Small job: the wheels that carry a robot's squeegee, so its rubber blades bend by a set amount and no more. There is one at each end of the beam, on a shoulder screw with an 8 mm shoulder, 12 mm long, between a steel lug and the screw's head. The lug's hole height will be set to suit your radius. The nearest thing ahead is the blade's clamping strap, 32 mm from the axle. Each wheel carries about 50 N and rolls at up to 1 m/s through dirty water and grit, over tile joints and 5 mm edges. Nobody will ever grease it. We use 400 a year.

No grease, water and a steel axle suggest acetal, which runs on the shoulder screw without a separate bush and doesn't rust or swell much. As a plain ring, it is turned from bar.

Diameter decides how it takes an edge. Over a 5 mm step, a 50 mm wheel under 50 N needs a push of about 37 N; a 30 mm one needs 56 N. So I go as large as the strap sensibly allows: 50 mm leaves 7 mm for grit to fall through.

The bore is 8.2 mm on the 8 mm shoulder. The width is 11.6 mm, so 0.4 mm of side play remains when the screw is tight. The edges are broken by 1.5 mm, to ride over joints when the squeegee swings sideways.

The part in build123d (millimetres):

```python
"""Support wheel."""

import math
from build123d import *

def cos(angle):
    return math.cos(math.radians(angle))


def tan(angle):
    return math.tan(math.radians(angle))


def grown(corners, by):
    """An anticlockwise outline of corners (u, v, radius) with every edge moved outward."""
    out = []
    for a, b, c in zip(corners[-1:] + corners[:-1], corners, corners[1:] + corners[:1]):
        e, f = Vector(b[0] - a[0], b[1] - a[1]).normalized(), Vector(c[0] - b[0], c[1] - b[1]).normalized()
        shift = Vector(e.Y + f.Y, -e.X - f.X) * (by / (1 + e.dot(f)))
        r = b[2] if len(b) > 2 else 0
        out.append((b[0] + shift.X, b[1] + shift.Y, max(r + math.copysign(1, e.cross(f).Z) * by, 0.3) if r else 0))
    return out


GUARD_WHEEL_W = 12
SUPPORT_D = 50


def edges_of(corners):
    """The lines and arcs of an outline, in order."""
    turns = []
    for a, b, c in zip(corners[-1:] + corners[:-1], corners, corners[1:] + corners[:1]):
        p, r = Vector(b[0], b[1]), b[2] if len(b) > 2 else 0
        e, f = (p - Vector(a[0], a[1])).normalized(), (Vector(c[0], c[1]) - p).normalized()
        half = e.get_angle(f) / 2
        turns.append((p - e * r * tan(half), p + (f - e).normalized() * r * (1 / cos(half) - 1), p + f * r * tan(half)) if r else (p, None, p))
    edges = []
    for (start, middle, end), (following, _, _) in zip(turns, turns[1:] + turns[:1]):
        edges += [Edge.make_three_point_arc(start, middle, end)] if middle is not None else []
        edges += [Edge.make_line(end, following)] if (end - following).length > 1e-6 else []
    return edges


def outline(corners, by=0):
    """The face inside an outline, looking along +z."""
    face = Face(Wire(edges_of(grown(corners, by) if by else corners)))
    return face if face.normal_at().Z > 0 else -face


def turned(profile):
    """Revolves a profile of (radius, height) about z in the part that is being built."""
    revolve(Plane.XZ * outline(profile), axis=Axis.Z)


def sleeve(outer, bore, z0, z1, edge=0.5, spigot=None):
    """The section of a bush with broken edges; spigot is the diameter and length of a thinner upper end."""
    r, b, top = outer / 2, bore / 2, (spigot[0] if spigot else outer) / 2
    step = [(r, z1 - spigot[1]), (top, z1 - spigot[1])] if spigot else []
    return [(b + edge, z0), (r - edge, z0), (r, z0 + edge), *step, (top, z1 - edge), (top - edge, z1), (b + edge, z1), (b, z1 - edge), (b, z0 + edge)]


SUPPORT_WHEEL = sleeve(SUPPORT_D, 8.2, 0, GUARD_WHEEL_W - 0.4, 1.5)
profile = SUPPORT_WHEEL

with BuildPart() as part:
    turned(profile)

result = part.part
```
